In a screw feeder, single M4 x 16 screws (head 8 mm) drop shank first and are then blown down a hose. This part joins drop hole, air and hose.

Depths are from the underside of the steel body above.
- Above: a 15 mm drop hole, then a sliding shutter with a 15.5 mm hole, which closes the part's mouth with 0.06 mm of play. The shutter's slot in the body ends 11 mm from the axis on one side; beyond that the body can hold the part down.
- Around: a manifold with a 16 mm bore, 22 deep, and a recess 26 mm wide and 2 deep at its top. A 3 mm airway enters the bore at depth 11, with dry air at 6 bar.
- Below: the hose, 12 mm outside, 9 mm bore. A clamp screwed under the manifold grips it.
- A screw must find no ledge on its way.
- 25 screws a minute, 4,000 hours a year.
- 300 parts a year.

Everything here is round about one axis, so I turn it from 303 stainless, which cuts well and needs no coating where screws rub.

The mouth is 16 mm wide, because each opening must be wider than the one above: 15, 15.5, 16. It narrows to 9 mm within 8 mm. At the bottom the hose sits in a 12 mm socket, 4 mm deep, so bore meets bore without a step. With the shutter closed, the gap round the mouth leaks through only π x 16 x 0.06 = 3 mm².

Air enters a groove 5 mm wide round the outside, level with the airway, so the part can sit at any angle. From there two opposite 2 mm jets point 45° down into the bore and drive the air toward the hose. An O-ring above and one below seal the groove; a 1.5 mm cord in a 1.2 mm gap is squeezed by a fifth.

The flange is 25 mm across and reaches 1.5 mm past the shutter's slot, where the body holds it down without screws.

CAD program (CadQuery, mm):

```python
"""Funnel. Two jets blow down from the gallery between its O-rings; the hose ends in its socket. The body holds its flange down beside the shutter."""

import math
import cadquery as cq

BODY_Z = (-36, 4)
MANIFOLD_T = 22
BLAST_Z = -47
MOUTH_D = 15
MOUTH_L = 8
FUNNEL_D = 16
FUNNEL_PLAY = 0.06
SOCKET_L = 4
FLANGE_D, FLANGE_T, LEAD_IN, LEAD_ANGLE = 25, 2, 1, 30
GALLERY_D, GALLERY_W, BLAST_JET_D = 14, 5, 2
SEAL_ROOT = 13.6
SEAL_W = 2
SEAL_SPAN = 10
HOSE_D = 12
HOSE_BORE = 9
RIGHT = (1, 0, 0)


def tan(degrees):
    return math.tan(math.radians(degrees))


FUNNEL_MOUTH = [((MOUTH_D + LEAD_IN) / 2, 0), ((MOUTH_D - LEAD_IN) / 2, -LEAD_IN), (HOSE_BORE / 2, -MOUTH_L)]
GALLERY_Z = BLAST_Z - BODY_Z[0]
BLAST_JETS = [cq.Plane((0, side * GALLERY_D / 2, GALLERY_Z - 1), RIGHT, (0, side, 1)) for side in (-1, 1)]


def groove(root, width, z):
    """A ring that cuts a groove down to the diameter root, centred on the height z."""
    return cq.Workplane("XY", origin=(0, 0, z - width / 2)).circle(FLANGE_D / 2).circle(root / 2).extrude(width)


r, socket = (FUNNEL_D - FUNNEL_PLAY) / 2, SOCKET_L - MANIFOLD_T
funnel = (
    cq.Workplane("XZ")
    .polyline([*FUNNEL_MOUTH, (HOSE_BORE / 2, socket), (HOSE_D / 2, socket), (HOSE_D / 2, -MANIFOLD_T),
               (r - LEAD_IN * tan(LEAD_ANGLE), -MANIFOLD_T), (r, LEAD_IN - MANIFOLD_T), (r, -FLANGE_T), (FLANGE_D / 2, -FLANGE_T), (FLANGE_D / 2, 0)])
    .close()
    .revolve(360, (0, 0, 0), (0, 1, 0))
    .cut(groove(GALLERY_D, GALLERY_W, GALLERY_Z))
)
for side in (-1, 1):
    funnel = funnel.cut(groove(SEAL_ROOT, SEAL_W, GALLERY_Z + side * SEAL_SPAN / 2))
for jet in BLAST_JETS:
    funnel = funnel.cut(cq.Workplane(jet).workplane(offset=-r).circle(BLAST_JET_D / 2).extrude(r + BLAST_JET_D))

result = funnel
```
